A brace from a robot's deck to its nose; it also springs down on the battery.
- Datum: x from the robot's middle line, y rearward from the axle, z from the standoffs' tops, mm.
- Rear: two M3 standoffs, 4.6 across, at x 25.3, y -8 and -30.
- Front: a socket in the nose housing, centred on x 3.25, 5.6 wide, 3.4 high and 6.2 deep from y -114.7. Its floor is at z -4.2 there and falls forward at 3.1°. The strut is glued in with methacrylate.
- A twin on the other side mirrors it.
- The battery passes underneath at y -40 to -72 and may lift the strut by up to 4.
- Load: a finger, 25 N down, at y -85.
- It must survive crashes; indoors. 200 a year.

It must flex over a battery and take knocks, so I want a tough plastic rather than a stiff one: 3 mm PET sheet, laser cut. The sheet fits the 3.4 mm socket at full thickness.

From the standoffs the strut runs straight, then swings inward through two 35 mm arcs of about 46 degrees each. One warm bend of 100 mm radius gives the 3.1 degree fall, so it enters the socket without strain. A small jog lines up the tenon, which is 5.2 mm wide and 6 mm long and keeps the strut's whole section, since the bending peaks there. With 25 N at y -85 and the tenon glued fast, the sideways swing and the give between the two screws make the rear the softer end, so the tenon's root takes about 375 N mm over 7.8 mm³, or 48 MPa. PET sheet yields at about 55 MPa, so it should stand this, but with little to spare.

The strut is 5 mm wide, so only 0.9 mm remains on each side of the 3.2 mm screw holes. The screws must be tightened gently, and these webs tested under the finger's load and over a 13 mm pack.

The part in build123d (millimetres):

```python
"""Left strut. z = 0 is its underside on the standoffs; x is from the robot's middle line, y rearward from the axle."""

import math
from build123d import *

M3_HOLE = 3.2
STANDOFF_X, STANDOFF_YS = 25.3, (-8, -30)  # rear, front
STRUT_W, STRUT_T, STRUT_REAR_Y, STRUT_CORNER = 5, 3, -5.2, 0.6
STRUT_CURVE_Y, STRUT_CURVE_R, STRUT_FRONT_X = -31, 35, 4
STRUT_BEND_Y, STRUT_BEND_R, STRUT_FALL = -35, 100, 3.1  # its fall to the nose is bent warm
STRUT_SHOULDER_Y, TENON_X, TENON_W, TENON_L = -114.9, 3.25, 5.2, 6  # along the flat; the tenon keeps the strut's whole section
JOG_L, JOG_R = 3.5, 3  # over which it moves inward, to leave the mortise a wall
STRUT_TURN = math.degrees(math.acos(1 - (STANDOFF_X - STRUT_FRONT_X) / (2 * STRUT_CURVE_R)))
STRUT_BEND_L = math.radians(STRUT_FALL) * (STRUT_BEND_R + STRUT_T / 2)
STRUT_LIMB = Pos(0, STRUT_BEND_Y, -STRUT_BEND_R) * Rot(STRUT_FALL, 0, 0) * Pos(0, STRUT_BEND_L - STRUT_BEND_Y, STRUT_BEND_R)


def strut_blank():
    """The left strut in the flat."""
    tip = STRUT_SHOULDER_Y - TENON_L
    with BuildSketch() as blank:
        with BuildLine():
            for sign in (-1, 1):
                shift, flank = sign * STRUT_W / 2, TENON_X + sign * TENON_W / 2
                rear = Line((STANDOFF_X + shift, STRUT_REAR_Y), (STANDOFF_X + shift, STRUT_CURVE_Y))
                inward = JernArc(rear @ 1, rear % 1, STRUT_CURVE_R + shift, -STRUT_TURN)
                forward = JernArc(inward @ 1, inward % 1, STRUT_CURVE_R - shift, STRUT_TURN)
                FilletPolyline(forward @ 1, (STRUT_FRONT_X + shift, STRUT_SHOULDER_Y + JOG_L), (flank, STRUT_SHOULDER_Y), (flank, tip), radius=JOG_R)
            for x, y, width in ((STANDOFF_X, STRUT_REAR_Y, STRUT_W), (TENON_X, tip, TENON_W)):
                Line((x - width / 2, y), (x + width / 2, y))
        make_face()
        ends = blank.vertices().group_by(Axis.Y)
        fillet(ends[0] + ends[-1], STRUT_CORNER)
    return blank.sketch


blank, far = strut_blank(), 200
bend_end = STRUT_BEND_Y - STRUT_BEND_L
with BuildPart() as strut:
    extrude(blank, amount=far / 10, both=True)
    with BuildSketch(Plane.YZ):  # its side: level over the standoffs, a gentle bend, then the fall to the nose
        with BuildLine():
            for z in (0, STRUT_T):
                level = Line((0, z), (STRUT_BEND_Y, z))
                bend = JernArc(level @ 1, level % 1, STRUT_BEND_R + z, STRUT_FALL)
                Line(bend @ 1, bend @ 1 + (bend % 1) * (bend_end - STRUT_SHOULDER_Y + TENON_L))
            Line((0, 0), (0, STRUT_T))
            tip = [(STRUT_LIMB * Pos(0, STRUT_SHOULDER_Y - TENON_L, z)).position for z in (0, STRUT_T)]
            Line(*[(p.Y, p.Z) for p in tip])
        make_face()
    extrude(amount=far, both=True, mode=Mode.INTERSECT)
    with Locations(*[(STANDOFF_X, y) for y in STANDOFF_YS]):
        Hole(M3_HOLE / 2)

result = strut.part
```
